This upright shaft drives tenoning cutters at 4750 rpm.

- Datum: the lock pin's axis, z = 0, z up.
- Bearings: 6208 at z = 83 to 101, with an M40 x 1.5 lock nut above; 6207 at z = -105 to -88, with an M35 x 1.5 lock nut below.
- Gap seals: bores of 38.5 mm at z = 117 to 131 and 33.5 mm at z = -128 to -118.5.
- Pulley: bore 28 mm, z = -185 to -145, 8 mm key, held by an end screw.
- Cutter stack: bore 30 mm, z = 133 to 238. Its lowest disc is driven by a 6 mm pin at z = 139. Two right-hand M24 x 1.5 nuts, each 16 mm high, clamp it.
- The 8 mm lock pin rests 25 mm from the axis and moves in to 15 mm.
- Loads: 18 N·m peak; 176 N at the cutters; 500 N belt pull (estimate).
- 60 a year.

Almost every diameter here belongs to a bearing, seal, pulley or cutter; the design lies in the steps between them.

The middle is 46 mm thick. That gives shoulders of 3 and 5.5 mm to the two bearings and leaves 2 mm to the resting lock pin. Two opposite holes, 8 mm deep, take the pin: one comes round every half turn, and the pair stays in balance.

The 30 mm seat stops at z = 236, 2 mm below the top of the stack, so the nuts press on the cutters and not on the shaft's shoulder. Grooves at the shoulders let the grinding wheel run out.

Bending stress is low. Beside the lower bearing, in a groove 32.7 mm in diameter, the belts cause 500 N x 62 mm / 3430 mm³ = 9 MPa. Wear decides the material: cutters slide over the seat at every change. So the shaft is turned from hardened and tempered 42CrMo4 and ground on its four seats. It is balanced for 4750 rpm.

The model, in CadQuery:

```python
"""Spindle."""

import math
import cadquery as cq

PITCH = {4: 0.7, 5: 0.8, 6: 1, 8: 1.25, 10: 1.5, 12: 1.75, 16: 2}  # ISO 261 coarse threads
DRILL_POINT = 140
ARBOR_D = 30
ARBOR_THREAD = 24
BARREL_Z = (-110, 105)
MOTOR_SHAFT_D = 28
UPPER_BEARING, LOWER_BEARING = (40, 80, 18), (35, 72, 17)  # 6208, 6207, sealed and greased for life
TOP_SPIGOT = 4
UPPER_BEARING_TOP = BARREL_Z[1] - TOP_SPIGOT
UPPER_BEARING_Z, LOWER_BEARING_Z = UPPER_BEARING_TOP - UPPER_BEARING[2], -105
SPINDLE_BODY_D, UPPER_LAND_D, LOWER_LAND_D = 46, 38, 33
SPINDLE_FOOT, SPINDLE_SHOULDER, SPINDLE_SEAT_TOP, SPINDLE_TOP = -185, 133, 236, 272
FINE_PITCH, UNDERCUT_W, RUN_OUT_W = 1.5, 2, 3  # DIN 509 and DIN 76 grooves
KEY_PIN_D = 6
KEY_PIN_DEPTH = 9
KEY_PIN_Z = SPINDLE_SHOULDER + 6
PULLEY_L = 40
KEY_W = 8
KEY_DEPTH = 4
KEY_L = 32
LOCK_PIN_D = 8
LOCK_TIP = 25
LOCK_STROKE = 10


def run_out(d, pitch, shoulder, sense):
    """The groove at a thread's shoulder, as root diameter and span."""
    return round(d - 1.5 * pitch - 0.05, 1), sorted((shoulder, shoulder + sense * RUN_OUT_W))


def blind_hole(plane, d, depth, pilot_d, pilot_depth):
    """A drilled hole, opened to its finished diameter and depth; it runs along the plane's y."""
    point = pilot_d / 2 / math.tan(math.radians(DRILL_POINT / 2))
    return (
        cq.Workplane(plane)
        .polyline([
            (0, 0), (d / 2, 0), (d / 2, depth), (pilot_d / 2, depth),
            (pilot_d / 2, pilot_depth), (0, pilot_depth + point),
        ])
        .close()
        .revolve(360, (0, 0), (0, 1))
    )


SPINDLE_END, PULLEY_SHOULDER, LOWER_SHOULDER = SPINDLE_FOOT + 1, SPINDLE_FOOT + PULLEY_L, LOWER_BEARING_Z + LOWER_BEARING[2]
SPINDLE_SEATS = [  # ground: diameter and span, for the pulley, both bearings and the cutters' bore 30
    (MOTOR_SHAFT_D - 0.02, (SPINDLE_END, PULLEY_SHOULDER)),
    (LOWER_BEARING[0], (LOWER_BEARING_Z + 1, LOWER_SHOULDER)),
    (UPPER_BEARING[0], (UPPER_BEARING_Z, UPPER_BEARING_TOP - 1)),
    (ARBOR_D - 0.02, (SPINDLE_SHOULDER, SPINDLE_SEAT_TOP)),
]
SPINDLE_THREADS = [
    (LOWER_BEARING[0], (LOWER_BEARING_Z - 13, LOWER_BEARING_Z + 1 - RUN_OUT_W)),
    (UPPER_BEARING[0], (UPPER_BEARING_TOP - 1 + RUN_OUT_W, UPPER_BEARING_TOP + 15)),
    (ARBOR_THREAD, (SPINDLE_SEAT_TOP + RUN_OUT_W, SPINDLE_TOP)),
]
SPINDLE_LANDS = [
    (LOWER_LAND_D, (PULLEY_SHOULDER, SPINDLE_THREADS[0][1][0])),
    (SPINDLE_BODY_D, (LOWER_SHOULDER, UPPER_BEARING_Z)),
    (UPPER_LAND_D, (SPINDLE_THREADS[1][1][1], SPINDLE_SHOULDER)),
]
SPINDLE_GROOVES = [
    *[(round(d - 0.6, 1), (low, low + UNDERCUT_W) if low > 0 else (high - UNDERCUT_W, high)) for d, (low, high) in SPINDLE_SEATS],
    *[run_out(d, FINE_PITCH, *((low, -1) if low > 0 else (high, 1))) for d, (low, high) in SPINDLE_THREADS],
]


def spindle_outside(edge=1.5):
    """(radius, z) of the turned outside, listed upward, with both ends chamfered."""
    steps = sorted([*SPINDLE_SEATS, *SPINDLE_THREADS, *SPINDLE_LANDS], key=lambda step: step[1])
    points = [(d / 2, z) for d, span in steps for z in span]
    (foot_r, foot), (top_r, top) = points[0], points[-1]
    return [
        (foot_r - edge, foot), (foot_r, foot + edge),
        *points[1:-1],
        (top_r, top - edge), (top_r - edge, top),
    ]


def make_spindle():
    spindle = (
        cq.Workplane("XZ")
        .polyline([(0, SPINDLE_END), *spindle_outside(), (0, SPINDLE_TOP)])
        .close()
        .revolve(360, (0, 0), (0, 1))
    )
    for root, (low, high) in SPINDLE_GROOVES:
        ring = cq.Workplane("XY", origin=(0, 0, low)).circle(SPINDLE_BODY_D).circle(root / 2).extrude(high - low)
        spindle = spindle.cut(ring)

    # keyway
    mouth = cq.Plane(origin=(0, MOTOR_SHAFT_D / 2, SPINDLE_FOOT + PULLEY_L / 2), xDir=(0, 0, 1), normal=(0, -1, 0))
    spindle = spindle.cut(cq.Workplane(mouth).slot2D(KEY_L, KEY_W).extrude(KEY_DEPTH))

    # pulley bolt, tapped M10
    upward = cq.Plane(origin=(0, 0, SPINDLE_END), xDir=(1, 0, 0), normal=(0, -1, 0))
    spindle = spindle.cut(blind_hole(upward, 10, 24, 10 - PITCH[10], 24 + 2 * PITCH[10]))

    # key pin, reamed
    inward = cq.Plane(origin=(0, ARBOR_D / 2, KEY_PIN_Z), xDir=(1, 0, 0), normal=(0, 0, -1))
    spindle = spindle.cut(blind_hole(inward, KEY_PIN_D, KEY_PIN_DEPTH, KEY_PIN_D - 0.2, KEY_PIN_DEPTH + 2))

    # both seats of the lock pin
    seat = (
        cq.Workplane("YZ", origin=(LOCK_TIP - LOCK_STROKE, 0, 0))
        .circle((LOCK_PIN_D + 0.5) / 2)
        .extrude(LOCK_STROKE)
    )
    return spindle.cut(seat).cut(seat.mirror("YZ"))


result = make_spindle()
```
